This piece hangs under a boom and turns by hand through 90° about an X-ray beam, carrying detectors and a distance laser. The datum is the beam at the boom's flat underside: x forward, y to the left as you look forward, z down. You are described in your first position, and turn from x towards y.

- Pivot: a fixed post, 11.96 mm in diameter down to z 9.5. A disc spring, 20 mm across, presses up on your lower face at z 10 with 245 N.
- Stop: a fixed 3 mm pin, 2.5 mm long, at 16 mm radius and 135° from x. Both ends of the turn must stop on it.
- Detector carrier: flat against you at x −28, with M3 screws at y ±7.5 and a 3 mm dowel at y 0, all at z 5, entering 6 to 6.5 mm. Its screw holes are 3.4 mm, and its flat top edge, 24 mm wide, lies at z 0.3. It aims the detectors at the measuring spot, on the beam at z 72.
- Laser: its side lies at y 8, with M3 threads at x 33 and 45, z 5. It must be aimable by a degree or so.

The load is about 4 N, tilted up to 35°. Build 30 a year.

The holder must turn smoothly, stay where it is put and keep everything aimed at the beam. I mill it from 6061-T6 and anodise it.

The body is 10 mm thick and 24 mm wide, with a reamed 12 mm bore that bears on the post over about 8.8 mm, between the chamfers. The bore has a 0.4 mm chamfer at each end. A disc 42 mm across and 3 mm thick at the top spreads the spring's force on the boom. At a mean radius of about 14 mm, friction holds 245 × 0.15 × 0.014 = 0.5 N m, far more than a 4 N load close to the axis can turn.

A 90° arc slot at 16 mm radius, 3.1 mm wide, takes the stop pin, and its two ends set the two positions. The rear face has two M3 threads and two pressed dowels. The 3 mm dowel places the carrier but would not stop it rolling: 0.2 mm of play at each screw, 7.5 mm out, would allow 1.5°, and move the aim by 67 × 0.2 / 7.5 = 1.8 mm at the measuring spot. So a second dowel, 2 × 10 mm, stands 4 mm out of the face at y 4.5, z 7.5, which is 5.1 mm from the first. I ask the carrier's designer for a slot there, 2.02 mm wide, 3 mm long and 5 mm deep, pointing at the 3 mm hole; without it the carrier can't seat. The slot's play of 0.01 mm either way leaves 67 × 0.01 / 5.1 = 0.13 mm at the spot.

The dowels are close together, so an error of 0.02 mm in their places adds 67 × 0.02 / 5.1 = 0.26 mm. Bore both holes in one setting. Once the screws are tight, and before the laser is fitted, lay the holder top down on a surface plate and check with feelers that the gap under the carrier's top edge, about 0.3 mm, is equal at both ends within 0.1 mm. That keeps the aim within 67 × 0.1 / 24 = 0.3 mm. Play and error together can reach 0.13 + 0.26 = 0.39 mm, which shows as 0.39 × 24 / 67 = 0.14 mm at the gap. If the gap is out, slacken the screws, turn the carrier to the other end of the slot's play and tighten them again: that leaves 0.26 − 0.13 = 0.13 mm.

Forward, the body narrows to a 4 mm ear whose inner face carries the laser. One screw hole is 3.4 mm and the other 4 mm, so the laser can swing slightly about the first.

The model, in build123d:

```python
"""Detector holder. Its origin is the measuring spot, 72 mm below the boom's underside, and z points up: the brief's z is 72 minus z here; x and y are the same."""

from math import cos, radians, sin
from build123d import *

ADD = Mode.ADD
CUT = Mode.SUBTRACT
BACK = (-1, 0, 0)
FAR = (0, 1, 0)
UP = (0, 0, 1)
DOWN = (0, 0, -1)
SIDES = (-1, 1)  # near, far


def polar(r, angle):
    return r * cos(radians(angle)), r * sin(radians(angle))


PITCH = {2: 0.4, 2.5: 0.45, 3: 0.5, 4: 0.7, 5: 0.8, 6: 1, 8: 1.25, 10: 1.5, 12: 1.75}
CORE = {2: 1.6, 2.5: 2.05, 3: 2.5, 4: 3.3, 5: 4.2, 6: 5, 8: 6.8, 10: 8.5, 12: 10.2}
CLEAR = {2: 2.4, 2.5: 2.9, 3: 3.4, 4: 4.5, 5: 5.5, 6: 6.6, 8: 9, 10: 10.4}
LEAD_IN = 0.4
TIGHT = 0.02
BOOM_Z = 72
POST_SHANK = 12
HOLDER_Z, DISC_R, DISC_T, SPINE_HALF, STOP_R, STOP_ANGLE, STOP_DEPTH = 62, 21, 3, 12, 16, 135, 3.5
ARC_SCREWS = [(s * 7.5, 67) for s in SIDES]
ARC_DOWEL = (0, 67)
ROLL_DOWEL = (4.5, 64.5)  # 2 mm; in a slot of the carrier, it stops the carrier rolling about the first
ARC_X = (-41, -28)
LASER = (33, 16, 21)
LASER_SCREWS = [(33, 67), (45, 67)]


def at_z(z):
    return Plane.XY.offset(z)


def on(point, out):
    """A place on a face, with its z axis pointing out of it."""
    return Location(Plane(origin=point, x_dir=(0, 1, 0) if out[0] else (1, 0, 0), z_dir=out))


def outline(*corners, mode=ADD):
    """A polygon in the open sketch; a corner is (u, v) or (u, v, radius)."""
    face = Face(Wire.make_polygon([c[:2] for c in corners]))
    for u, v, r in (c for c in corners if len(c) == 3):
        face = face.fillet_2d(r, [face.vertices().sort_by_distance((u, v, 0))[0]])
    add(face if face.normal_at().Z > 0 else -face, mode=mode)


def arc_slot(r, start, end, width, mode=ADD):
    SlotArc(Edge.make_three_point_arc(*(polar(r, a) for a in (start, (start + end) / 2, end))), width, mode=mode)


def boss(points, out, d, height, mode=ADD):
    with Locations(*(on(p, out) for p in points)):
        Cylinder(d / 2, height, align=(Align.CENTER, Align.CENTER, Align.MIN), mode=mode)


def turned(*profile):
    """A solid of revolution about z through (radius, z)."""
    with BuildPart() as part:
        with BuildSketch(Plane.XZ):
            outline(*profile)
        revolve(axis=Axis.Z)
    return part.part


def stepped(points, out, *profile):
    """Holes of a profile (diameter, depth), from the face inward."""
    cutter = turned((0, -profile[0][1]), *((d / 2, -z) for d, z in profile), (0, -profile[-1][1]))
    with Locations(*(on(p, out) for p in points)):
        add(cutter, mode=CUT)


def drilled(points, out, d, depth):
    stepped(points, out, (d, 0), (d, depth))


def fitted(points, out, d, depth, through=False):
    """A reamed or bored seat with a lead-in where it starts, and at its far end too if through is set."""
    far_end = [(d, depth - LEAD_IN), (d + 2 * LEAD_IN, depth)] if through else [(d, depth)]
    stepped(points, out, (d + 2 * LEAD_IN, 0), (d, LEAD_IN), *far_end)


def tapped(points, out, size, depth):
    """A blind thread, with its core hole three pitches deeper."""
    stepped(points, out, (size, 0), (size, depth), (CORE[size], depth), (CORE[size], depth + 3 * PITCH[size]))


with BuildPart() as part:
    with BuildSketch(at_z(HOLDER_Z)):
        outline((ARC_X[1], -SPINE_HALF), (18, -SPINE_HALF), (18, LASER[1] / 2, 3.5), (50, LASER[1] / 2), (50, SPINE_HALF), (ARC_X[1], SPINE_HALF))
    extrude(amount=BOOM_Z - HOLDER_Z)
    boss([(0, 0, BOOM_Z)], DOWN, 2 * DISC_R, DISC_T)
    with BuildSketch(at_z(BOOM_Z)):
        arc_slot(STOP_R, STOP_ANGLE - 90, STOP_ANGLE, 3.1)
    extrude(amount=-STOP_DEPTH, mode=CUT)
    fitted([(0, 0, BOOM_Z)], UP, POST_SHANK, BOOM_Z - HOLDER_Z, True)
    tapped([(ARC_X[1], *p) for p in ARC_SCREWS], BACK, 3, 8)
    fitted([(ARC_X[1], *ARC_DOWEL)], BACK, 3 - TIGHT, 8)
    fitted([(ARC_X[1], *ROLL_DOWEL)], BACK, 2 - TIGHT, 6)
    for (x, z), d in zip(LASER_SCREWS, (CLEAR[3], 4)):  # the wider hole lets the laser be aimed
        drilled([(x, SPINE_HALF, z)], FAR, d, SPINE_HALF - LASER[1] / 2)

result = part.part
```
